A child switches the robot on and off with this round chest button, which works a latching switch on a board behind it. Heights are from the board's face, on the switch's axis. The switch body is 7 x 7 mm and 7.2 mm high; its 3 mm square stem ends at 12 mm and travels 2.5 mm. The chest shell has a ring whose rear face lies at 9.8 mm, with a bore of 17.2 mm there that narrows to about 16.7 mm at the front. The surface round the button slopes from about 12 mm at its lower edge to 19.5 mm at its upper edge. The button must still be easy to find by finger when latched in, must never rest its weight on the switch through tolerances, and must not come out forwards. Yearly need: 150,000.

The button is a hollow cap in injection moulded ABS, 16 mm across, which leaves about 0.4 mm all round at the front of the bore. A flange of 18.6 mm behind the ring keeps it from coming out. With the button resting on the switch stem, the flange lies 0.4 mm behind the ring, so stacked tolerances can't hold the switch half pressed.

The face stands 19.5 mm above the board, level with the surface at its upper edge. After the 2.5 mm stroke its lower half still stands proud, where a finger finds it. Inside, a 3 mm post meets the switch stem, and the 13 mm bore round it clears the corners of the switch body as the cap comes down. The side wall is 1.5 mm and the roof 2 mm. A shallow dish, 0.5 mm deep, finds the fingertip, and the rim has a 0.9 mm chamfer. All of it draws straight from a two-part mould.

The part in build123d (millimetres):

```python
"""Power button.

Z runs forward from the flange's rear face, which lies 8.2 above the board's face while the button rests on the switch stem.
POWER_SEAT (the ring's rear face), POWER_FACE (the button's face) and CHEST_BOARD_AT (the board's face) are levels from the torso's parting.
"""

import math
from functools import cache
from build123d import *

BOSS_DRAFT = 0.6
POWER_D = 16
POWER_SEAT = 30.8
POWER_FACE = 40.5
LATCH_OUT = 12
BUTTON_FLANGE, BUTTON_FLOAT = 1.2, 0.4  # the float is the flange's play behind the ring, so that the ring can't press the button on its switch
CHEST_BOARD_AT = 21


def post(place, d, start, end, draft=BOSS_DRAFT):
    """A round post or hole along Z, d across at start, that narrows toward end. A negative draft widens it."""
    plane = Plane((*place, start), x_dir=(1, 0, 0), z_dir=(0, 0, end - start))
    high = abs(end - start)
    return Solid.make_cone(d / 2, d / 2 - high * math.tan(math.radians(draft)), high, plane) if draft else Solid.make_cylinder(d / 2, high, plane)


def below(level=0):
    """All that lies under a flat parting."""
    return Solid.make_box(600, 800, 80, Plane((-300, -300, level - 80)))


@cache
def moulding(forms, *which):
    """A moulded piece: its outside less its inside."""
    outside, inside = forms(*which)
    with BuildPart() as piece:
        add(outside)
        add(inside, mode=Mode.SUBTRACT)
    return piece.part


@cache
def power_button_forms():
    high, stem = (y - POWER_SEAT + BUTTON_FLANGE + BUTTON_FLOAT for y in (POWER_FACE, CHEST_BOARD_AT + LATCH_OUT))
    with BuildPart() as outside:
        add([post((0, 0), POWER_D + 2.8, -6, BUTTON_FLANGE, 1), post((0, 0), POWER_D, 0, high)])
        chamfer(outside.edges().sort_by(Axis.Z)[-1], 0.9)
        add(post((0, 0), 10.5, high + 1, high - 0.5, 30), mode=Mode.SUBTRACT)
    with BuildPart() as inside:
        add(below())
        add(post((0, 0), POWER_D - 3, -1, high - 2, 1))
        add(post((0, 0), 3, stem, high, -1), mode=Mode.SUBTRACT)
    return outside.part, inside.part


result = moulding(power_button_forms)
```
